A stage's carriage has to trip three fixed fork sensors as it passes: home and one limit at either end. This part does the tripping. Heights are from the base's underside, distances outwards from the table's side face.

The face spans heights 71 to 89 and can be tapped, but three holes near you are taken. An M4 hole at height 77.5, 2 from your middle on the side away from the grease nipple, holds a roller axle's set screw; this lies below the face and may be covered. Two M3 holes for clips are at height 85, one 1 from your middle on that same side, the other 8 towards the nipple; leave them open. A fixed cover, 70 high, stands out to 12. The sensors' slots are 5 wide, centred 20.25 out, open upwards, with their floor at 25 and their top at 34. When the carriage touches its end buffer, your part's middle is level with a limit sensor's middle; the beam must break 4 mm before that. A grease nipple sits 25 along the face from your middle, so leave it 7 clear. Someone may knock the tip with 10 N, and it must not stay bent. 600 a year.

The sensors sit low beside the body, and the table's face is above the cover, so the part has to reach over and down. An arm leaves the face at height 72, 2 above the cover, and runs 21 out. From there a blade hangs to 27: 7 deep in the slots and 2 off their floor. With 1.5 sheet it keeps 1.75 on either side.

The blade is 8 wide, so its edge breaks the beam 4 before the middle arrives.

A knock of 10 N at the tip acts about 48 below the foot's root, where the section is 8 x 1.5: 10 × 48 / 3 = 160 MPa, under the yield of 304. At 20 N it would bend.

The foot folds up against the table, 24 x 7 with two 3.4 holes, and ends 8 from the nipple's axis. Laser-cut, bent to a radius of one thickness, tumbled and passivated.

The part in build123d (millimetres):

```python
"""Flag; x = 0 on the blade's middle with the nipple towards +x, y = 0 on the table's face with -y outwards, z = 0 under the arm, at height 72."""

from typing import NamedTuple
from build123d import *

FRONT = (0, -1, 0)
HANGING = (Align.CENTER, Align.CENTER, Align.MAX)
PITCH = {2: 0.4, 3: 0.5, 4: 0.7, 5: 0.8, 6: 1}


class Holes(NamedTuple):
    """Like holes in a face that looks toward `out`."""
    at: list
    out: tuple
    d: float
    depth: float
    kind: str = "drill"  # or tap, ream
    blind: bool = False
    head: tuple = ()  # counterbore: diameter, depth
    sink: float = 0  # 90 degree countersink: diameter
    drilled: float = 0  # depth, where the core hole goes on as a passage

    @property
    def pilot(self):
        """Diameter and depth as drilled."""
        under = {"drill": 0, "ream": 0.2, "tap": PITCH.get(self.d)}[self.kind]
        return round(self.d - under, 2), self.drilled or self.depth + self.blind * under * (5 if self.kind == "ream" else 3)


def grid(xs, ys, zs):
    return [(x, y, z) for x in xs for y in ys for z in zs]


FLAG_W = 8
FLAG_T = 1.5
FLAG_OUT = 21
FLAG_ARM_Z = 72
FLAG_TIP_Z = 27
FLAG_FOOT_XS, FLAG_FOOT_ZS = (-7, 17), (3.5, 10.5)
FLAG_HOLES = Holes(grid((4, 13), [-FLAG_T], [7]), FRONT, 3.4, FLAG_T)


def profile(corners):
    with BuildLine() as line:
        FilletPolyline([c[:2] for c in corners], radius=[c[2] for c in corners], close=True)
    return Face(Wire(line.edges()))


def drill(*patterns):
    for holes in patterns:
        with Locations([Plane(p, z_dir=holes.out) for p in holes.at]):
            for d, depth in filter(None, [(holes.d, holes.depth), holes.blind and holes.pilot, holes.head]):
                Cylinder(d / 2, depth, align=HANGING, mode=Mode.SUBTRACT)
            if holes.sink:
                Cone(0, holes.sink / 2, holes.sink / 2, align=HANGING, mode=Mode.SUBTRACT)


t, out, tip = FLAG_T, -FLAG_OUT, FLAG_TIP_Z - FLAG_ARM_Z
(left, right), (low, high) = FLAG_FOOT_XS, FLAG_FOOT_ZS
with BuildPart() as flag:
    with BuildSketch(Plane.YZ):
        add(profile([(0, 3 * t, 0), (-t, 3 * t, 0), (-t, t, t), (out, t, 2 * t), (out, tip, 0), (out + t, tip, 0), (out + t, 0, t), (0, 0, 2 * t)]))
    extrude(amount=FLAG_W / 2, both=True)
    with BuildSketch(Plane.XZ):
        with Locations((left, low)):
            RectangleRounded(right - left, high - low, t, align=Align.MIN)
    extrude(amount=t)
    drill(FLAG_HOLES)

result = flag.part
```
